Inside each leg of a walking toy, one member carries the load from hip to ankle and is swung by a crank. Measure from the hip axis, on the leg's mid-plane.

- Hip: turns on a 3 mm steel rod, between walls 15.5 mm apart.
- Ankle: 135 mm below; it holds a 3 mm steel pin firmly, again between walls 15.5 apart.
- Crank: a 5 mm pin circles at 1.2 mm radius about a point 13.4 above the hip. It reaches 2 mm past the mid-plane; the crank's disc stands 1.9 mm to the other side.
- Leg shells: two bosses, 7.4 and 8 mm across, clamp the member from either side, with faces 2 mm apart. Their 5.5 mm spigots pass through it 28 and 106 below the hip. The shells' spacing varies a little with shrinkage.
- Motion: 5° each way, 76 times a minute, greased.
- A child's 30 N at the sole, 152.5 below the hip, from the side; or 30 N fore and aft at the ankle.
- 200,000 a year.

The hip runs on steel and the load is bending, so I mould it in acetal: it is stiff, slides well and takes a pressed pin. The bosses fix a 2 mm web; flanges along both edges make it an H section, 14.8 mm high at the hip and 6 at the ankle. Sideways, the worst place is about 70 mm down: Z = 61 mm³, and 30 x 82.5 / 61 = 41 MPa.

The eyes are 15 mm wide to resist tilting, bored 3.1 at the hip and 2.96 at the ankle. The crank works in a closed slot of 5.2 x 8.2 mm, which leaves the pin 0.4 at each end of its travel. Fore and aft, the pin presses with 30 x 135 / 13.4 = 302 N. At the lever's own width of 12.4 mm, each side of the slot would be 3.6 x 3 mm. Its upper end is tied only to the other side, with which it sways. Even with a stiff bridge between them, the foot of the pressed side would take 302 x 8.2 / 4 = 619 N mm: 619 / 6.5 = 95 MPa, where acetal yields at about 65. The slot's round corners help, but I don't count on them. So the fork widens to 17.2 mm, which makes each side 6 x 3 mm; it does so only above the hip, clear of the leg shells. The bridge is only 2.4 mm thick, so here I count it as a mere tie, hinged at both ends: the foot then takes 302 x 8.2 x 11 / 32 = 851 N mm, and 851 / 18 = 47 MPa. The foot's shell is slipped over the lever from above, through an opening that ends 6.8 mm behind the hip axis; the fork reaches 8.6, so the shell is held 2 mm further back while the fork's widest part goes through.

The upper spigot hole is round and locates the shells. The lower one is 1 mm longer than wide, to take up shrinkage. The tool parts in the middle of the web, without slides.

The part in FreeCAD (millimetres):

```python
"""Leg lever. A hand's 30 N at the foot asks 40 MPa of it sideways, and 47 of its fork fore and aft."""

import math
import FreeCAD as App
import Part
from FreeCAD import Vector

DRAFT = 1.2
PIN_DRAFT = 0.6
PLAY = 0.2
SCREW_BOSS = 5.5
ANKLE_Z = 25
HIP_Z = 160
CRANK_Z = 173.4
LEG_THROW = 1.2
BORE_PLAY = 0.1
ROD = 3
CRANK_PIN = 5
EYE_D = 6.2
EYE_W = 15
LEVER_HALF = 6.2
LEVER_T = 2
FORK_T = 3
FORK_SIDE = 6  # width of the fork on either side of its slot
BAR_FLANGE = 1.6
LEG_SCREWS = (132, 54)
LEG_SLOT = 1


def slope(degrees):
    return math.tan(math.radians(degrees))


DROP = ANKLE_Z - HIP_Z


def both(points):
    """A symmetric outline from its right half."""
    return [*points, *[(-x, y) for x, y in points[::-1]]]


def box(u0, v0, u1, v1):
    return [(u0, v0), (u1, v0), (u1, v1), (u0, v1)]


def inset(points, by):
    """The polygon with every side moved inward."""
    ps = [complex(*p) for p in points]
    hand = math.copysign(1, sum((a.conjugate() * b).imag for a, b in zip(ps, ps[1:] + ps[:1])))
    ways = [(b - a) / abs(b - a) * 1j * hand for a, b in zip(ps, ps[1:] + ps[:1])]
    moved = [p + by * (m + n) / (1 + (m.conjugate() * n).real) for p, m, n in zip(ps, ways[-1:] + ways, ways)]
    return [(p.real, p.imag) for p in moved]


def sides(points, height, radius):
    """The edges of a closed polygon at a height, its corners rounded."""
    ps = [complex(*p) for p in points]
    arcs = []
    for a, p, b in zip(ps[-1:] + ps, ps, ps[1:] + ps[:1]):
        m, n = (a - p) / abs(a - p), (b - p) / abs(b - p)
        half = math.acos((m.conjugate() * n).real) / 2
        reach = min(radius / math.tan(half), 0.45 * abs(a - p), 0.45 * abs(b - p))
        middle = p + (m + n) / abs(m + n) * reach * (1 - math.sin(half)) / math.cos(half)
        arcs.append([Vector(q.real, q.imag, height) for q in (p + m * reach, middle, p + n * reach)])
    edges = []
    for arc, after in zip(arcs, arcs[1:] + arcs[:1]):
        edges.append(Part.Arc(*arc).toShape())
        edges.append(Part.LineSegment(arc[2], after[0]).toShape())
    return edges


def ruled(low, high):
    """A straight loft between two lists of edges, whose flat faces stay true planes."""
    faces = [Part.Face(Part.Wire(low)), Part.Face(Part.Wire(high))]
    for a, b in zip(low, high):
        if isinstance(a.Curve, Part.Line):
            a0, a1 = [v.Point for v in a.Vertexes]
            b0, b1 = [v.Point for v in b.Vertexes]
            faces.append(Part.Face(Part.makePolygon([a0, a1, b1, b0, a0])))
        else:
            faces.append(Part.makeRuledSurface(a, b))
    solid = Part.makeSolid(Part.Shell(faces))
    if solid.Volume < 0:
        solid.reverse()
    return solid


def pad(points, start, end, draft, radius):
    """An outline extruded from one height to another; it narrows by its draft."""
    low = sides(points, start, radius)
    if not draft:
        return Part.Face(Part.Wire(low)).extrude(Vector(0, 0, end - start))
    by = abs(end - start) * slope(draft)
    return ruled(low, sides(inset(points, by), end, max(radius - by, 0.15)))


def lathe(at, profile):
    """A turned body about the vertical through a point, from (diameter, height) corners."""
    corners = [(0, profile[0][1]), *profile, (0, profile[-1][1])]
    spots = [Vector(at[0] + d / 2 * math.cos(1), at[1] + d / 2 * math.sin(1), h) for d, h in corners]
    face = Part.Face(Part.makePolygon(spots + spots[:1]))
    return face.revolve(Vector(at[0], at[1], 0), Vector(0, 0, 1), 360)


def peg(at, d, start, end, draft=PIN_DRAFT):
    """A round post or core pin, d across at its start."""
    return lathe(at, [(d, start), (d - 2 * abs(end - start) * slope(draft), end)])


def oblong(at, d, travel, start, end):
    """A slot with round ends, which is longer by its travel along y."""
    def spot(u, v):
        return Vector(at[0] + u, at[1] + v, start)

    r, t = d / 2, travel / 2
    wire = Part.Wire([
        Part.Arc(spot(r, t), spot(0, r + t), spot(-r, t)).toShape(),
        Part.LineSegment(spot(-r, t), spot(-r, -t)).toShape(),
        Part.Arc(spot(-r, -t), spot(0, -r - t), spot(r, -t)).toShape(),
        Part.LineSegment(spot(r, -t), spot(r, t)).toShape(),
    ])
    return Part.Face(wire).extrude(Vector(0, 0, end - start))


def eye(v, d, wide, land):
    """A bore with a lead-in at both mouths; beyond its land it is relieved."""
    half = [(d, land / 2 - 0.25), (d + 0.5, land / 2), (d + 0.7, wide / 2 + 0.25)]
    return lathe((0, v), [*((across, -h) for across, h in half[::-1]), *half])


def bar(outline, pocket, deep, wide, land, more, openings):
    """A leg bar of H section along y, with eyes at the hip (0) and the ankle; deep is half the height of its flanges at each."""
    upper_half, lower_half = [pad(both(outline), 0, way * max(deep), PIN_DRAFT, 2) for way in (1, -1)]
    part = upper_half.fuse(lower_half).removeSplitter()
    hip, ankle = deep
    side = [Vector(-10, y, z) for y, z in ((0, hip), (DROP, ankle), (DROP, -ankle), (0, -hip), (0, hip))]
    part = part.common(Part.Face(Part.makePolygon(side)).extrude(Vector(20, 0, 0)))
    part = part.cut([pad(both(pocket), way * LEVER_T / 2, way * wide, -PIN_DRAFT, 0.8) for way in (1, -1)])
    pegs = [peg((0, v), EYE_D, 0, way * wide / 2) for v in (0, DROP) for way in (1, -1)]
    part = part.multiFuse([*pegs, *more]).removeSplitter()
    return part.cut([eye(0, ROD + BORE_PLAY, wide, land), eye(DROP, ROD - 0.04, wide, land), *openings])


low, top = (CRANK_Z - HIP_Z + way * (LEG_THROW + CRANK_PIN / 2 + 0.4) for way in (-1, 1))
# The fork widens above the hip, and has its full width from the foot of the slot
outer = (CRANK_PIN + PLAY) / 2 + FORK_SIDE
fork = [pad(both([(LEVER_HALF - 0.5, -11), (LEVER_HALF, 0), (outer, low), (outer, top - 2), (4.5, top + 2.4)]), 0, way * FORK_T / 2, DRAFT, 2) for way in (1, -1)]
slot = pad(box(-(CRANK_PIN + PLAY) / 2, low, (CRANK_PIN + PLAY) / 2, top), -3, 3, 0, 2.3)
# The upper spigot locates the shells; the lower one has a slot, for the shrinkage of both mouldings
upper, lower = (z - HIP_Z for z in LEG_SCREWS)
holes = [peg((0, upper), SCREW_BOSS + 0.1, -3, 3, 0), oblong((0, lower), SCREW_BOSS + 0.2, LEG_SLOT, -3, 3)]
inner = LEVER_HALF - BAR_FLANGE - 0.2

result = bar([(2.9, DROP - 2), (3.2, DROP + 9), (LEVER_HALF, DROP + 22), (LEVER_HALF, -7), (2.6, 2)],
             [(1.2, DROP + 3.6), (1.5, DROP + 9.2), (inner, DROP + 22.2), (inner, -7.4), (2.4, -2.6)],
             (EYE_W / 2 - 0.1, 3), EYE_W, EYE_W, fork, [slot, *holes])
Part.show(result)
```
